Please design the plate that closes the back of a small robot's chassis box and keeps the box from racking. Heights are from the floor, widths from the centreline.

It screws to the rear edges of two side plates, which lie between 165 and 175 mm out on each side. Their edges run from height 44 to 96 and have M4 threads 170 mm out, at heights 64 and 89. Above 96 the side plates carry on rearward past your plate. The bottom plate's top is at 44, the deck's underside at 130.

On each side a motor mount sticks out through your plane, from 134 to 165 mm out and from height 113 to 127. It slides fore and aft for belt tension and must stay free. Allow for a sideways push of 200 N at deck height. Ten a year, used indoors.

The load lies in the plane of the plate. 200 N at 86 mm above the bottom plate is 17 N m, and across screws 340 mm apart that is only 51 N up on one side and down on the other. The sideways forces are larger: each side plate brings half the moment, 8.6 N m, to two screws 25 mm apart, which makes 344 N on each screw. An M4 screw tightened to 2.5 N m clamps with about 3 kN and holds some 450 N by friction, so the plate does not slip in its holes. The foot, 52 mm high, bends at only 6 MPa. So 3 mm aluminium 6061 is enough, and a flat laser-cut blank needs no further work.

The outline is a wide foot with a narrower top. Up to height 96 it is 350 mm wide and covers the side plates' edges, with four 4.5 mm holes for the M4 screws. Above that it steps in to 133 mm each side of the middle, which clears the side plates' tails and leaves 1 mm to the sliding motor mounts.

The top stops at 129.5, so the deck seats on the side plates and not on this edge. Corners are rounded 1.5 mm.

The part in CadQuery (millimetres):

```python
"""Rear plate. Lies flat: x across the robot, y its height."""

import cadquery as cq

clear = {3: 3.4, 4: 4.5, 5: 5.5, 6: 6.6}
sides = (-1, 1)  # right, left
side_t = 10
rear_t = 3
floor_z, deck_z = 44, 130  # lower and upper edge of the side plates
side_y = 175
edge_y = side_y - side_t / 2
tail_z = 96
rear_screw_z, rear_step_y = (64, 89), 133

half = [(side_y, floor_z), (side_y, tail_z), (rear_step_y, tail_z), (rear_step_y, deck_z - 0.5)]
plate = (
    cq.Workplane("XY")
    .polyline(half + [(-y, z) for y, z in reversed(half)])
    .close()
    .extrude(rear_t)
    .edges("|Z")
    .fillet(1.5)
    .faces(">Z")
    .workplane(origin=(0, 0, 0))
    .pushPoints([(s * edge_y, z) for s in sides for z in rear_screw_z])
    .hole(clear[4])
)

result = plate
```
